- Housing of a robot's main camera, on a tilting neck. Datum: the lens axis, with x forward from the neck's centre.
- Inside: a zoom camera block 29 mm wide, from 14 below the axis to 24 above, x = -25 to 40. Its 28 mm lens reaches x = 62. Wiring needs about 40 mm behind it.
- Below: the neck's flat top, 32 long and 24 wide, 28 mm under the axis. A microphone hangs at x = 44 on a 6.4 mm plug.
- Each side: a lamp in a 26 mm barrel, square from x = -68 to 16 and round on to 66, centred 39 mm out and 13 below the axis. Its wires enter at x = 6.
- A front frame with a window and a rear cap close the ends.
- Rain; 12 a year.

The section is the same from end to end, as in a hollow profile. But no stock profile has this bore, and a dozen cases use only 1.6 m a year, far too little to pay for a die and an extruder's smallest order. So each case is cut from 60 x 60 mm aluminium bar, 6063 or the stronger 6061, to a length of 134 mm. That matches the lamps beside it. The outside is milled. The bore is cut by wire erosion from a drilled starting hole, as its 1 mm corners are too tight for a milling cutter at that depth. Then the holes are drilled and tapped.

Outside it is 52 x 56 mm, which brings the lamps and the neck flat against it. Walls of 4 mm leave 44 x 48 mm inside. The camera block reaches the roof and is glued there.

The bore's corners are cut off at 45°. The metal left there takes four M3 threads at each end, for the front frame and the rear cap, so no screw bosses are needed. The 4 mm walls hold the M4 threads for neck and lamps, and three 6.6 mm holes pass the lamps' wires and the microphone's plug. Four shallow grooves run along the sides. The case is painted.

The model, in FreeCAD:

```python
"""Main camera case."""

import FreeCAD as App
import Part
from FreeCAD import Vector

X, Y, Z = Vector(1, 0, 0), Vector(0, 1, 0), Vector(0, 0, 1)


def grid(us, vs):
    return [(u, v) for u in us for v in vs]


def both(v):
    return (-v, v)


SIDES = {-1: "right", 1: "left"}
PITCH = {3: 0.5, 4: 0.7, 5: 0.8, 6: 1, 8: 1.25, 10: 1.5, 12: 1.75}
CORE = {3: 2.5, 4: 3.3, 5: 4.2, 6: 5, 8: 6.8, 10: 8.5, 12: 10.2}
MAIN_CASE = (52, 56)
MAIN_CASE_X = (-68, 66)
MAIN_CASE_HOLES, NECK_HOLES, MAIN_LAMP_AT = grid(both(21), both(23)), grid(both(10), [0]), (39, -13)
MAIN_LAMP_HOLES = (-52, -12)
LAMP_WIRE_X = 6
MICROPHONE_X = 44


def at_x(x, spots):
    return [Vector(x, y, z) for y, z in spots]


def at_y(y, spots):
    return [Vector(x, y, z) for x, z in spots]


def at_z(z, spots):
    return [Vector(x, y, z) for x, y in spots]


def drilled(solid, d, points, out, depth):
    """Holes into a face that looks toward out."""
    for p in points:
        solid = solid.cut(Part.makeCylinder(d / 2, depth, p, -out))
    return solid


def tapped(solid, m, points, out, depth):
    """Blind threads; the core hole runs on past them."""
    solid = drilled(solid, m, points, out, depth)
    return drilled(solid, CORE[m], points, out, depth + 2 * PITCH[m])


def rounded(solid, radius):
    """Rounds the edges that run along X."""
    return solid.makeFillet(radius, [e for e in solid.Edges if e.BoundBox.XLength > 1])


def block(xs, ys, zs):
    """A block between limits."""
    return Part.makeBox(xs[1] - xs[0], ys[1] - ys[0], zs[1] - zs[0], Vector(xs[0], ys[0], zs[0]))


def lengthwise(corners, x0, x1):
    """Extrudes an end view (y, z) from x0 to x1."""
    points = at_x(x0, corners)
    return Part.Face(Part.makePolygon(points + points[:1])).extrude(X * (x1 - x0))


half, high = (v / 2 for v in MAIN_CASE)
case = rounded(block(MAIN_CASE_X, both(half), both(high)), 4)
inside = lengthwise([(u * y, u * z) for u in SIDES for y, z in ((15, -24), (22, -17), (22, 17), (15, 24))], *MAIN_CASE_X)
case = case.cut(rounded(inside, 1))
for y, z in grid(both(half), (6, 14)):
    case = case.cut(block(MAIN_CASE_X, (y - 1, y + 1), (z - 1, z + 1)))
for x, out in zip(MAIN_CASE_X, (-X, X)):
    case = tapped(case, 3, at_x(x, MAIN_CASE_HOLES), out, 8)
case = drilled(case, 4, at_z(-high, NECK_HOLES), -Z, 4)
for s in SIDES:
    case = drilled(case, 4, at_y(s * half, grid(MAIN_LAMP_HOLES, [MAIN_LAMP_AT[1]])), Y * s, 4)
    case = drilled(case, 6.6, [Vector(LAMP_WIRE_X, s * half, MAIN_LAMP_AT[1])], Y * s, 4)
case = drilled(case, 6.6, [Vector(MICROPHONE_X, 0, -high)], -Z, 4)

result = case
Part.show(result)
```
